- Holds the LED display that forms a robot's eyes, inside a visor on the front of its head.
- Datum: centre of the display's front face. The display leans back 14°.
- Display: 152 × 76, 10 deep, 140 g. Its rear board has M3 clearance holes at (±80.5, ±28), with screws from the front. A plug, 24 × 9, stands 9 out of the middle of its back.
- Support: an upright plastic plate in the head, its face 74 behind the datum, with pilot holes for 2.9 tapping screws at x = ±38, 17 above the datum.
- Those screws can only be driven from the front, before the display goes in.
- Between visor and head the way is 149 wide and 87 high; inside, the visor is 190 × 94, but a screw block halfway up each end leaves 174 between them.
- The visor is a black frame with a clear cover, and nothing but the display may shine through it. 200 a year.

The display leans and its support stands upright, so the bracket takes up the angle in its bends. It is one piece of 2 mm 5052 aluminium, laser-cut and bent twice.

The front plate, 172 × 70 mm, lies behind the display at its lean. Four 4.2 mm holes take clinch nuts, because the back cannot be reached once the head is closed. From the plate's top edge a tongue 96 mm wide folds back through 76° and runs level for about 48 mm. A second bend of 90° turns it down against the support, where two 3.4 mm holes meet the pilots. The tongue passes easily through the 149 mm opening. The plate stays in front of it, where the back of a plain rectangle would just touch the visor's back wall on both sides of the opening, with nothing left for paint and bending errors. So a notch in each end, 16 mm deep and 45 mm high, narrows the plate to 140 mm where the wall comes closest. The four ears left for the nuts clear the wall by over 1 mm.

A window of 92 × 42 mm in the front plate does two jobs. The screwdriver reaches both support screws through it, and the display's plug passes through it as well. It sits 5 mm above the plate's centre because the screws are high. Black paint keeps the bracket unseen behind the visor.

The part in build123d (millimetres):

```python
"""Matrix bracket. It holds the LED display (the matrix) at the visor's lean, from the upright support in the head.

The origin is the middle of the front plate's back face, 12 behind the datum, square to the display; y runs up the plate and z
toward the display. VISOR_AT is the datum in the robot's coordinates."""

import math
from build123d import *

SEAM_T = 6
VISOR_AT = (0, -77, 1411)
VISOR_LEAN = 14
BRACKET_W = 96
BRACKET_SCREWS = [(x, VISOR_AT[2] + 17) for x in (-38, 38)]
MATRIX = (152, 76, 10)
MATRIX_SCREWS = [(x, y) for x in (-80.5, 80.5) for y in (-28, 28)]
SHEET_T = 2
CLEAR = {3: 3.4, 4: 4.5, 5: 5.5, 6: 6.6, 8: 9}
VISOR = Pos(VISOR_AT) * Rot(-VISOR_LEAN, 0, 0) * Plane.XZ.location
BRACKET = VISOR * Pos(0, 0, -MATRIX[2] - SHEET_T)
BRACKET_FEET = [Pos(x, -SEAM_T / 2 - SHEET_T, z) * Plane.XZ.location for x, z in BRACKET_SCREWS]


def tube(place, d, start, end):
    """A round cutter along the z of a place."""
    return place * Solid.make_cylinder(d / 2, end - start, Plane.XY.offset(start))


def holes(points, d):
    """Round faces at the points, to be cut from a sketch as holes."""
    return [Pos(x, y) * Face(Wire.make_circle(d / 2)) for x, y in points]


def flange(a, b, angle, leg, t):
    """A bend of radius t and its leg, on the right of the edge from a to b of a sheet that lies on z = 0. A positive angle folds up."""
    a, b, thick = Vector(*a), Vector(*b), Vector(0, 0, t)
    along = (b - a).normalized()
    hinge = Axis(a + thick * (2 if angle > 0 else -1), along * -math.copysign(1, angle))
    edge = Face(Wire.make_polygon([a, b, b + thick, a + thick]))
    return [Solid.revolve(edge, abs(angle), hinge), Solid.extrude(edge, along.cross(Vector(0, 0, 1)) * leg).rotate(hinge, abs(angle))]


wide, top = BRACKET_W / 2, MATRIX[1] / 2 - 3
leg = Pos(0, top, -SHEET_T) * Rot(VISOR_LEAN - 90, 0, 0) * Pos(0, 0, SHEET_T)
reach = -SEAM_T / 2 - 2 * SHEET_T - (BRACKET * leg).position.Y
with BuildPart() as part:
    with BuildSketch():
        RectangleRounded(MATRIX[0] + 20, 2 * top, 4)
        with Locations((0, 5)):
            RectangleRounded(BRACKET_W - 4, 42, 4, mode=Mode.SUBTRACT)
        with Locations((-MATRIX[0] / 2 - 10, 0), (MATRIX[0] / 2 + 10, 0)):  # notches that clear the visor's back wall beside its opening
            RectangleRounded(32, 45, 4, mode=Mode.SUBTRACT)
        add(holes(MATRIX_SCREWS, 4.2), mode=Mode.SUBTRACT)
    extrude(amount=SHEET_T)
    add(flange((wide, top), (-wide, top), VISOR_LEAN - 90, reach, SHEET_T))
    add([leg * solid for solid in flange((wide, reach), (-wide, reach), -90, 21, SHEET_T)])
    add([tube(BRACKET.inverse() * foot, CLEAR[3], -SHEET_T - 1, 1) for foot in BRACKET_FEET], mode=Mode.SUBTRACT)

result = part.part
```
